- Supports a robot's cable harness behind the elbow, where it arrives in a free loop that flexes with every move.
- Datum: elbow axis; distances behind and above it, and sideways from the forearm's centre plane.
- It mounts on a level pad 181 mm above the axis, from 30 to 178 behind it and from 69 on the far side to 12 on the near side. Four M8 threads lie 94 and 122 behind, at 3 and 55 to the far side.
- The harness, 28 mm thick, runs parallel to the elbow axis, 172 behind and 247 above. The clamp's middle is 29 to the far side.
- The clamp is 42 mm high, 59 long and 30 wide, with two M6 screws 40 apart.
- Load: 100 N in any direction, repeated.
- Make 300 a year.

The harness hangs 66 mm above the pad, near its rear end, so the clamp needs an upright behind it. One strip of S235, 6 mm thick and 70 wide, gives foot and upright with a single bend.

The foot is 94 mm long and has four 9 mm holes. The upright is 96 long and bent up by 78 degrees, so it leans back a little. The clamp sits on its front face, 52 mm up the flat, which puts the harness centre where it is asked for.

The M6 threads are cut in the plate, one above the other. Pulled with 100 N, the harness has a lever of about 83 mm to the nearer screw row. The section there, less two holes, is 312 mm³ and sees 27 MPa, low enough for a load that repeats.

CAD program (FreeCAD, mm):

```python
"""Elbow bracket. The origin is the middle of the foot's front edge, on the pad: 82 behind the elbow axis, 181 above it and 29 to the far side. X runs backward, Y to the far side and Z up."""

import math
import FreeCAD as App
import Part
from FreeCAD import Vector


def sin(degrees):
    return math.sin(math.radians(degrees))


def cos(degrees):
    return math.cos(math.radians(degrees))


def corners(x, y):
    return tuple((i * x, j * y) for i in (1, -1) for j in (1, -1))


FOLDED_CORNER = 5
THICKNESS, RADIUS, WIDTH = 6, 6, 70
LEGS = (94, 96)
ANGLE = 78
HOLES = [(26 + v, u, 9) for u, v in corners(26, 14)]  # along the foot, across, diameter
CLAMP_PITCH = 40
CLAMP_THREAD = 6
ELBOW_CLAMP_ALONG = 52
BEND_CENTRE = RADIUS + THICKNESS  # how far above the underside the bend's axis lies


def leg():
    """The underside of the folded strip where the second leg's flat begins."""
    bend = App.Placement(Vector(LEGS[0], 0, BEND_CENTRE), App.Rotation(Vector(0, 1, 0), -ANGLE))
    return bend * App.Placement(Vector(0, 0, -BEND_CENTRE), App.Rotation())


def on_bend(radius, angle):
    return Vector(LEGS[0] + radius * sin(angle), -WIDTH / 2, BEND_CENTRE - radius * cos(angle))


def folded():
    flat = leg()
    front_low = Vector(0, -WIDTH / 2, 0)
    front_high = Vector(0, -WIDTH / 2, THICKNESS)
    end_low = flat.multVec(Vector(LEGS[1], -WIDTH / 2, 0))
    end_high = flat.multVec(Vector(LEGS[1], -WIDTH / 2, THICKNESS))
    outer = [on_bend(BEND_CENTRE, a) for a in (0, ANGLE / 2, ANGLE)]
    inner = [on_bend(RADIUS, a) for a in (ANGLE, ANGLE / 2, 0)]
    profile = Part.Wire([
        Part.LineSegment(front_low, outer[0]).toShape(),
        Part.Arc(*outer).toShape(),
        Part.LineSegment(outer[2], end_low).toShape(),
        Part.LineSegment(end_low, end_high).toShape(),
        Part.LineSegment(end_high, inner[0]).toShape(),
        Part.Arc(*inner).toShape(),
        Part.LineSegment(inner[2], front_high).toShape(),
        Part.LineSegment(front_high, front_low).toShape(),
    ])
    piece = Part.Face(profile).extrude(Vector(0, WIDTH, 0))

    # the corners at both free ends: the only edges as long as the strip is thick
    ends = [e for e in piece.Edges if abs(e.Length - THICKNESS) < 1e-4]
    piece = piece.makeFillet(FOLDED_CORNER, ends)

    drills = [Part.makeCylinder(d / 2, THICKNESS + 2, Vector(along, across, -1)) for along, across, d in HOLES]

    # tapped holes for the clamp
    up = flat.Rotation.multVec(Vector(0, 0, 1))
    for u in (CLAMP_PITCH / 2, -CLAMP_PITCH / 2):
        base = flat.multVec(Vector(ELBOW_CLAMP_ALONG - u, 0, -1))
        drills.append(Part.makeCylinder(CLAMP_THREAD / 2, THICKNESS + 2, base, up))
    return piece.cut(drills)


def make_elbow_bracket():
    return folded()


result = make_elbow_bracket()
Part.show(result)
```
